If a welding robot overruns its base axis, this block must stop the turning column by absorbing about 260 J. It sits on a cast horn, on a nearly upright face that spans radii 157 to 186 mm from the axis and heights 188 to 216 mm above the floor. An M6 thread, 12.5 mm deep, enters that face at radius 171, height 201. At first contact the column's flat dog is parallel to the face and 40 mm from it, reaching from 158 to 184 mm out along the face's direction and from height 190 up. The column's underside passes at height 218. The base's wall stands beside the face at radius 157, and the connector box's roof lies under the block at a height of about 184. There is one block for each direction, so 800 a year, and owners replace them after a crash.

To take 260 J in so short a space the block must deform a long way and recover. I use polyurethane of 55 Shore D, sawn from 26 mm square bar to 40 mm, which needs no mould.

Squeezed by 60%, it travels 24 mm at a mean force of 260 / 0.024 = 10.8 kN. Over the 581 mm² left round the screw hole that is about 19 MPa. The energy it really takes needs a drop test.

One M6 screw keeps it in place, and the horn behind takes the blow. The screw's head sits at the bottom of an 11 mm counterbore, 35 mm deep, on a 5 mm floor. Its top is then 11 mm from the horn, while the squeezed block is still 16 mm long, so the dog doesn't strike steel. At 26 mm square the unloaded block lies within the horn's face. The face leans back 1.2°, which lifts the block's free end by 0.8 mm, to 3.2 mm below the column.

Squeezed, it needs more room than that. Polyurethane keeps its volume, so its 23.5 cm³ at 16 mm long are about 1470 mm² across, or 38 mm square, even with the hole closed. It will press on the column, the connector box and the wall, and can swell freely only outward. That makes it stiffer: expect less travel and a higher force than reckoned above, and put all three round the block in the drop test.

The part in CadQuery (millimetres):

```python
"""Base buffer. The origin is on the horn's face, at the middle of the screw hole; z points from the horn to the dog."""

import cadquery as cq

CLEARANCE = {3: 3.4, 4: 4.5, 5: 5.5, 6: 6.6, 8: 9, 10: 11, 14: 15.5, 16: 18}
COUNTERBORE = {3: 6.5, 4: 8, 5: 10, 6: 11, 8: 15}

BASE_BUFFER = (26, 26, 40)
BUFFER_SCREW = 6
BUFFER_FLOOR = 5

wide, thick, length = BASE_BUFFER

block = (
    cq.Workplane("XY")
    .rect(wide, thick)
    .extrude(length)
    .faces(">Z")
    .workplane()
    .cboreHole(CLEARANCE[BUFFER_SCREW], COUNTERBORE[BUFFER_SCREW], length - BUFFER_FLOOR)
)

result = block
```
